- 30,000 a year of the soft layer between a plush toy's hard head core and its fur. It rounds the head out and makes it pleasant to hug.
- Datum: mid-face between the eyes, y up, z forward, in mm.
- The core is 110 wide at z −11 (y −35 to 40). It is widest at z −42: 117 wide, y −40 to 59. Its flat back lies at z −90, 56 wide, y −16 to 32.
- Leave the face free in front of z −8.
- Leave free on the back: sound holes 22 across round (0, 18), a charging socket at (0, −6), and controls 14 across at (±17.5, −6).
- The fur pocket is 145 wide and 125 high.
- Load: 110 N on the crown through a 30 mm disc.
- It goes on last, over the closed core, and comes off for repairs.

A layer that slips over a finished core and comes off again has to stretch. The face opening, 110 x 75 mm, must pass a core of 117 x 99 mm, about 15% more in girth. Silicone does that easily. It is compression moulded round a mandrel, which comes out through the same opening.

The wall is 2.5 mm and the outside 130 x 113 mm, so the crown stands 8.5 mm clear of the core. Eight ribs, 2.8 mm wide, fill that gap, four each side of the middle at 7.4 mm pitch. A 30 mm disc over the middle finds about 255 mm² of rib, so 110 N gives 0.43 MPa. The ribs may fold under that; the wall then rests on the core. They run front to back, the way the core slides in.

The rear opening, 60 x 51 mm, clears the sound holes, socket and controls, and its edge hooks round the core's back. A notch runs along the crown, and each lower cheek has a step with a bead behind it that bears on the core. At the step's corner the wall thins to about 1.3 mm where the core is widest. The core backs it there, but it is the first place to look for tears when the cover comes off.

CAD program (FreeCAD, mm):

```python
"""Soft cover."""

import math
import FreeCAD as App
import Part
from FreeCAD import Vector

PARTING_ROW = (-42, 58.5, -40.4, 59, 2, 2.2, 2.35)
FACE_OPENING = (-11, 55, -35, 40.3, -2, 2.8, 2.15)
FACE_ROWS = (
    (0, 41, -20, 20.5, 0, 3.4, 3),
    (-0.7, 47, -24.5, 24.5, -0.5, 3.3, 2.7),
    (-2, 50.8, -27.5, 28, -1, 3.2, 2.5),
    (-5, 53.3, -31, 33, -1.5, 3, 2.3),
    FACE_OPENING,
    (-17, 56.1, -37.3, 46.3, -1.5, 2.6, 2.2),
    (-24, 57.1, -38.9, 52.4, -0.3, 2.4, 2.25),
    (-31, 57.8, -39.7, 56.5, 1.3, 2.26, 2.32),
    (-37, 58.3, -40.2, 58.6, 2, 2.2, 2.35),
    PARTING_ROW,
)
BACK_ROWS = (
    (-90, 28, -16, 32.5, 7, 2.7, 2.7),
    (-89, 33.5, -21, 36, 6.5, 2.6, 2.65),
    (-86, 39.5, -26.7, 40.5, 5.5, 2.5, 2.55),
    (-80, 46, -32.8, 46, 4, 2.35, 2.45),
    (-72, 51.5, -37, 51, 3, 2.25, 2.4),
    (-62, 55.5, -39.3, 55.5, 2, 2.2, 2.35),
    (-52, 57.8, -40.1, 58.1, 2, 2.2, 2.35),
    PARTING_ROW,
)
CROWN_ROW = (-44, 65, -43, 70, 3, 2, 2.25)
COVER_ROWS = (
    (-8, 55.8, -35.7, 41, -2, 2.8, 2.15),
    (-11, 57.8, -38, 45.4, -1.5, 2.6, 2.15),
    (-16, 60.4, -40.2, 52.3, -0.5, 2.4, 2.2),
    (-23, 62.7, -41.8, 60.3, 1, 2.15, 2.2),
    (-33, 64.4, -42.8, 67.5, 2.5, 2.05, 2.25),
    CROWN_ROW,
    (-56, 63.9, -42.8, 68.2, 3, 2, 2.25),
    (-68, 59.6, -41.4, 62.8, 3, 2.05, 2.3),
    (-79, 52, -36.8, 54, 4, 2.2, 2.4),
    (-87, 42.6, -29.3, 44.3, 5.5, 2.4, 2.5),
    (-92, 31.5, -19.3, 35.3, 6.5, 2.6, 2.65),
)
BACK_OPENING = (-92, 30, -17.5, 33.8, 6.5, 2.6, 2.65)
COVER_WALL, COVER_LIP_CHAMFER = 2.5, 0.6
NOTCH_MOUTH, NOTCH_FLOOR, NOTCH_CORNER = 8, 6, 1.2
NOTCH_PATH = ((-18, 54), (-30, 60), (-42, 63.5), (-80, 63.5))  # z, y of its floor
CROWN_RIBS, CROWN_RIB_PITCH, CROWN_RIB_FIRST, CROWN_RIB = 4, 7.4, 4.9, 2.8
CROWN_RIB_FRONT, CROWN_RIB_BACK = -21, -76
CHEEK_STEP, CHEEK_STEP_R, CHEEK_STEP_FLANKS = (46.4, -28.7), 4, (12, -125)  # its corner, and the ways that its flanks run out


def ring(row, count=36):
    """Points round one section, from its widest line on."""
    z, half, bottom, top, mid, above, below = row
    points = []
    for k in range(count):
        c, s = math.cos(2 * math.pi * k / count), math.sin(2 * math.pi * k / count)
        power, high = (above, top - mid) if s > 0 else (below, mid - bottom)
        r = (abs(c) ** power + abs(s) ** power) ** (-1 / power)
        points.append(Vector(half * r * c, mid + high * r * s, z))
    return points


def loop(points, z=None):
    """A closed smooth wire through the points, laid flat at z if that is given."""
    points = [Vector(p.x, p.y, p.z if z is None else z) for p in points]
    curve = Part.BSplineCurve()
    curve.interpolate(Points=points, PeriodicFlag=True, Parameters=[float(k) for k in range(len(points) + 1)])
    return Part.Wire([curve.toShape()])


def even(rows, count):
    """Rows at even steps, on curves that pass through the given ones without overshoot."""
    steps = [math.hypot(b[0] - a[0], max(abs(v - u) for u, v in zip(a[1:4], b[1:4]))) for a, b in zip(rows, rows[1:])]
    rates = [[(v - u) / h for u, v in zip(a, b)] for a, b, h in zip(rows, rows[1:], steps)]
    slopes = [rates[0], *([2 * p * q / (p + q) if p * q > 0 else 0 for p, q in zip(a, b)] for a, b in zip(rates, rates[1:])), rates[-1]]
    out = []
    for i in range(count):
        s, k = i * sum(steps) / (count - 1), 0
        while k < len(steps) - 1 and s > steps[k]:
            s, k = s - steps[k], k + 1
        t, h = s / steps[k], steps[k]
        out.append([(1 + 2 * t) * (1 - t) ** 2 * a + t * (1 - t) ** 2 * h * p + t * t * (3 - 2 * t) * b + t * t * (t - 1) * h * q
                    for a, b, p, q in zip(rows[k], rows[k + 1], slopes[k], slopes[k + 1])])
    return out


def skin(rows, inset=0, count=30):
    """The solid lofted through the rows, or the one that lies inset under its surface."""
    rings = [ring(row) for row in even(rows, count)]
    inward = math.copysign(inset, rows[-1][0] - rows[0][0])
    sunk = []
    for j, points in enumerate(rings):
        before, after = rings[max(j - 1, 0)], rings[min(j + 1, count - 1)]
        sunk.append([p + (after[k] - before[k]).cross(points[(k + 1) % len(points)] - points[k - 1]).normalize() * inward for k, p in enumerate(points)])
    first, last = (sum(p.z for p in points) / len(points) for points in (sunk[0], sunk[-1]))
    wires = [loop(sunk[0], first), *map(loop, sunk[1:-1]), loop(sunk[-1], last)]
    return Part.makeLoft(wires, True, False, False, 8)


def outline(row, z, inset=0):
    """One section as a flat wire at z, drawn in by inset."""
    points = ring(row)
    points = [p + (points[(k + 1) % len(points)] - points[k - 1]).cross(Vector(0, 0, -1)).normalize() * inset for k, p in enumerate(points)]
    return loop(points[4:] + points[:4], z)


def rounded(points, count, radius):
    """A closed wire counterclockwise through the points, with the first count corners rounded."""
    arcs, starts, ends = [], [], []
    for k, p in enumerate(points):
        if k >= count:
            arcs.append(None)
            starts.append(p)
            ends.append(p)
            continue
        u = (points[k - 1] - p).normalize()
        v = (points[(k + 1) % len(points)] - p).normalize()
        angle = u.getAngle(v) / 2
        start, end = p + u * (radius / math.tan(angle)), p + v * (radius / math.tan(angle))
        centre = p + (u + v).normalize() * (radius / math.sin(angle))
        first, last = (math.degrees(math.atan2(q.y - centre.y, q.x - centre.x)) % 360 for q in (start, end))
        arcs.append(Part.makeCircle(radius, centre, Vector(0, 0, 1), first, last))
        starts.append(start)
        ends.append(end)
    edges = []
    for k, arc in enumerate(arcs):
        if arc:
            edges.append(arc)
        edges.append(Part.LineSegment(ends[k], starts[(k + 1) % len(points)]).toShape())
    return Part.Wire(edges)


def notch(more=0):
    """The channel along the crown; with more, the web that lies round it."""
    flare = (NOTCH_MOUTH - NOTCH_FLOOR) / 2 / (CROWN_ROW[3] - NOTCH_PATH[-1][1])
    half, high = NOTCH_FLOOR / 2 + more / 2, 12
    wires = []
    for z, y in NOTCH_PATH:
        points = [
            Vector(-half, y - more, z),
            Vector(half, y - more, z),
            Vector(half + flare * high, y + high, z),
            Vector(-half - flare * high, y + high, z),
        ]
        wires.append(rounded(points, 2, NOTCH_CORNER + more / 2))
    return Part.makeLoft(wires, True, True)


def cheek_steps(more=0):
    """The steps under both cheeks; with more, the beads behind them, which bear on the core."""
    corner = Vector(*CHEEK_STEP, -12)
    upper, lower = (corner + Vector(math.cos(math.radians(angle)), math.sin(math.radians(angle)), 0) * 20 for angle in CHEEK_STEP_FLANKS)
    face = Part.Face(rounded([corner, lower, Vector(upper.x, lower.y, -12), upper], 1, CHEEK_STEP_R))
    if more:
        face = face.makeOffset2D(more)
    step = face.extrude(Vector(0, 0, -68))
    return Part.makeCompound([step, step.mirror(Vector(0, 0, 0), Vector(1, 0, 0))])


def make_soft_cover():
    ribs = [
        Part.makeBox(CROWN_RIB, 40, CROWN_RIB_FRONT - CROWN_RIB_BACK,
                     Vector(s * (CROWN_RIB_FIRST + k * CROWN_RIB_PITCH) - CROWN_RIB / 2, 55 - 40 / 2, CROWN_RIB_BACK))
        for s in (-1, 1) for k in range(CROWN_RIBS)
    ]
    ribs = notch(COVER_WALL).multiFuse(ribs + cheek_steps(COVER_WALL + 0.3).Solids)
    ribs = ribs.common(skin(COVER_ROWS, 1))
    ribs = ribs.cut(skin(FACE_ROWS))
    ribs = ribs.cut(skin(BACK_ROWS))

    cover = skin(COVER_ROWS).cut(skin(COVER_ROWS, COVER_WALL))
    cover = cover.fuse(ribs.Solids)
    for opening, end, inward in ((FACE_OPENING, COVER_ROWS[0][0], -1), (BACK_OPENING, COVER_ROWS[-1][0], 1)):
        wires = [
            outline(opening, end - inward * 0.2, -COVER_LIP_CHAMFER),
            outline(opening, end + inward * COVER_LIP_CHAMFER),
            outline(opening, end + inward * 5),
        ]
        cover = cover.cut(Part.makeLoft(wires, True, True))
    cover = cover.cut(notch())
    return cover.cut(cheek_steps().Solids)


result = make_soft_cover()
Part.show(result)
```
